Job: close the rod end of a 32 mm air cylinder, and guide and seal its 12 mm rod. Datum is the cap's outer face, held by a 34 x 1.5 circlip; depths run inward.

Body: 34 mm mouth, 30 degree ramp from 0.9 to 1.8 mm, then a 33 H8 seat to 14 mm. A 4 mm airway enters the seat from 9.5 to 13.5 mm. Seal to the body with a 30 x 1.5 O-ring.

Rod: stock bush 12 x 14 x 6 mm, and a snap-in seal with wiper, 12 x 16.5 x 3.2 mm, whose lip must reach the outside.

Stop ring: 28 mm outside, 3 mm thick, back at 10 mm, held by a 1 mm lip with a 20 mm hole, 21.2 mm wide above it.

Loads: 10 bar, and 2.6 kN blows from the piston. Quantity: 4,000 a year.

Rod bush, rod seal and body seat must share one axis, or the seal wears on one side. So the cap is turned from 6061-T6 bar with all its seats cut in one chucking, then faced, tumbled and anodised.

From the outside, a 13.5 mm hole lets the wiper lip out, and its 1.5 mm rim backs the seal's heel to within 0.8 mm of the rod. The 16.5 mm seal groove follows. After a land bored 12.5 mm, clear of the rod, comes the bush's press seat, 6 mm deep from the inner end. The bush thus sits as near the piston as the cap allows.

The flange is 9 mm long and ends short of the airway; its 30.7 mm groove squeezes the O-ring by about 22%. A 28 mm boss lets air pass round it and backs the stop ring, which snaps over a 21 mm head on a 20 mm neck. A 33.8 mm rim bears on the circlip.

The model, in CadQuery:

```python
"""Front cap."""

import math
import cadquery as cq

STROKE, STROKE_SPARE = 50, 0.5  # the spare keeps the full stroke at the worst of the tolerances
ROD_D = 12
FIT = 0.04  # running or slip clearance, off the shaft
BUSH_PRESS = 0.02  # off each bush's seat, besides the bush's own oversize: it stays tight in hot aluminium
EDGE = 0.3  # broken edges and lead-ins
LEAD_ANGLE = 30  # lead-ins that a seal passes
BODY_L = 98
CAP_SEAT = 33  # the O-rings seal in it, and the piston seal passes it and its airway without touching
CAP_SUNK = 4.5  # outer face of each cap below the body's end, pressed against its circlip
CAP_D = CAP_SEAT - 2 * FIT  # e8 after anodising
CAP_RIM, CAP_RIM_L = 33.8, 0.8  # bears on the circlip; the cone behind it stops the cap on the body's ramp
FRONT_FLANGE = 9
REAR_BOSS = 6.5  # outer face to cushion
CAP_GROOVE_D, CAP_GROOVE_W, CAP_GROOVE_LAND = 30.7, 2, 1.1  # the land lies inboard of the groove
NOSE_NECK, NOSE_NECK_L, NOSE_D, NOSE_L = 20, 1, 21, 1.8  # the cushion snaps over it
ROD_BUSH = (ROD_D, 14, 6)
ROD_SEAT = ROD_BUSH[1] - BUSH_PRESS
ROD_CLEAR = 12.5
SEAL_OD, SEAL_L, SEAL_LIP_HOLE, SEAL_LIP_L = 16.5, 3.2, 13.5, 1.5  # rod seal's groove and the rim that backs its heel
CUSHION_OD = 28
CUSHION_T = 3
PISTON_L = 16
TRAVEL = STROKE + STROKE_SPARE
REAR_STOP = CAP_SUNK + REAR_BOSS + CUSHION_T
FRONT_STOP = REAR_STOP + PISTON_L + TRAVEL
FRONT_BOSS = BODY_L - CAP_SUNK - FRONT_STOP - CUSHION_T  # front cap's outer face to its cushion


def ramp_between(large, small):
    """Length of a seal's lead-in between two diameters."""
    return (large - small) / 2 / math.tan(math.radians(LEAD_ANGLE))


def turned(points):
    """A round shape about z, from (diameter, z) points."""
    half = [(d / 2, z) for d, z in points]
    return cq.Workplane("XZ").polyline(half).close().revolve(360, (0, 0, 0), (0, 1, 0))


def cap_groove(flange):
    """Start and end of a cap's O-ring groove."""
    return flange - CAP_GROOVE_LAND - CAP_GROOVE_W, flange - CAP_GROOVE_LAND


def cap_outline(flange, cushion_at):
    """A cap's outside: rim with its seating cone, flange with the O-ring groove, boss, and the nose that holds the cushion."""
    start, end = cap_groove(flange)
    return [(0, 0), (CAP_RIM - EDGE, 0), (CAP_RIM, EDGE / 2), (CAP_RIM, CAP_RIM_L), (CAP_D, CAP_RIM_L + ramp_between(CAP_RIM, CAP_D)),
            (CAP_D, start), (CAP_GROOVE_D, start), (CAP_GROOVE_D, end), (CAP_D, end),
            (CAP_D, flange - EDGE), (CAP_D - 2 * EDGE, flange), (CUSHION_OD, flange), (CUSHION_OD, cushion_at),
            (NOSE_NECK, cushion_at), (NOSE_NECK, cushion_at + NOSE_NECK_L),
            (NOSE_D, cushion_at + NOSE_NECK_L), (NOSE_D, cushion_at + NOSE_L - EDGE), (NOSE_D - 2 * EDGE, cushion_at + NOSE_L), (0, cushion_at + NOSE_L)]


def bore_outline(top):
    """The front cap's bore: seal lip, seal groove, rod clearance and bush seat."""
    seal_end = SEAL_LIP_L + SEAL_L
    seat_floor = top - ROD_BUSH[2]
    return [(0, 0), (SEAL_LIP_HOLE + 2 * EDGE, 0), (SEAL_LIP_HOLE, EDGE), (SEAL_LIP_HOLE, SEAL_LIP_L),
            (SEAL_OD, SEAL_LIP_L), (SEAL_OD, seal_end), (ROD_CLEAR, seal_end), (ROD_CLEAR, seat_floor),
            (ROD_SEAT, seat_floor), (ROD_SEAT, top - EDGE), (ROD_SEAT + 2 * EDGE, top), (0, top)]


cap = turned(cap_outline(FRONT_FLANGE, FRONT_BOSS)).cut(turned(bore_outline(FRONT_BOSS + NOSE_L)))

result = cap
```
